The upper arm of a gesturing robot has a servo at the shoulder and one at the elbow, their axes parallel and 140 mm apart. One link on the front and one on the back join the two. Design a link that fits all four places in the robot; 400 a year.

From the shoulder axis, along the arm:

- At 0 and at 140 it meets a round spacer, 20.5 mm across, with a 6.03 mm spigot, 3 mm long. Four M2 screws on a 16 mm circle, at 45° to the arm, pass through into the servo's horn.
- The arm's plastic cover is held to it by M3 screws at 44 and 103.
- A cable connector with a snap-in peg for a 4.5 mm hole sits at 72.
- The cover leaves 44 mm of width between its walls, 22 mm each side of the line between the axes. Its inner floors, at 30 and 112, pass the link as the cover is put on, and leave only 29 mm, 14.5 mm each side.
- Load: 4.1 N m in the link's own plane, the servo's full stall torque, since only one of its two horns is driven and the other idles. Indoors, hidden.

All interfaces lie in one plane, so the link is a flat strip, laser-cut from 3 mm aluminium 5052-H32. It is symmetrical about its long axis, so the same piece serves front and back, left and right.

The thickness comes from the joints. It matches the spacer's 3 mm spigot and gives the M3 cover screws six turns of thread, so no nuts are needed inside the arm. Strength hardly matters: 4.1 N m on a section 28 mm high gives about 11 MPa, even through the screw holes.

The width of 28 mm covers the 20.5 mm spacer and leaves 4.8 mm outside the M2 holes. The cover's floors pass it with 0.5 mm to spare each side. Both ends are round about their axes.

The two 6 mm holes set the distance between the axes, so they are reamed, and the spacers are pressed in with 0.03 mm of interference. The M2 holes are 2.4 mm, so the spigots locate and the screws only clamp. Tumbling takes the burrs off beside the leads.

CAD program (CadQuery, mm):

```python
"""Arm link. The roll axis is at the origin, the elbow toward -y."""

import math
import cadquery as cq

UPPER_ARM = 140  # roll axis to elbow
ARM_SCREWS = (44, 103)  # below the roll axis
ARM_PLUG_AT = 72
HORN_PCD = 16
HORN_RECESS = 6
LINK_T = 3
LINK_W = 28
CLEAR = {2: 2.4, 2.5: 2.9, 3: 3.4, 4: 4.5, 5: 5.5}


def polar(radius, angle):
    return radius * math.cos(math.radians(angle)), radius * math.sin(math.radians(angle))


HORN_HOLES = [polar(HORN_PCD / 2, a) for a in (45, 135, 225, 315)]

link = (
    cq.Workplane("XY")
    .center(0, -UPPER_ARM / 2)
    .slot2D(UPPER_ARM + LINK_W, LINK_W, 90)
    .extrude(LINK_T)
    .faces(">Z")
    .workplane(origin=(0, 0, 0))
    .pushPoints([(0, 0), (0, -UPPER_ARM)])
    .hole(HORN_RECESS)
    .pushPoints([(x, y + dy) for dy in (0, -UPPER_ARM) for x, y in HORN_HOLES])
    .hole(CLEAR[2])
    .pushPoints([(0, -y) for y in ARM_SCREWS])
    .hole(3)  # M3
    .pushPoints([(0, -ARM_PLUG_AT)])
    .hole(CLEAR[4])  # the clip of the elbow's connector
)

result = link
```
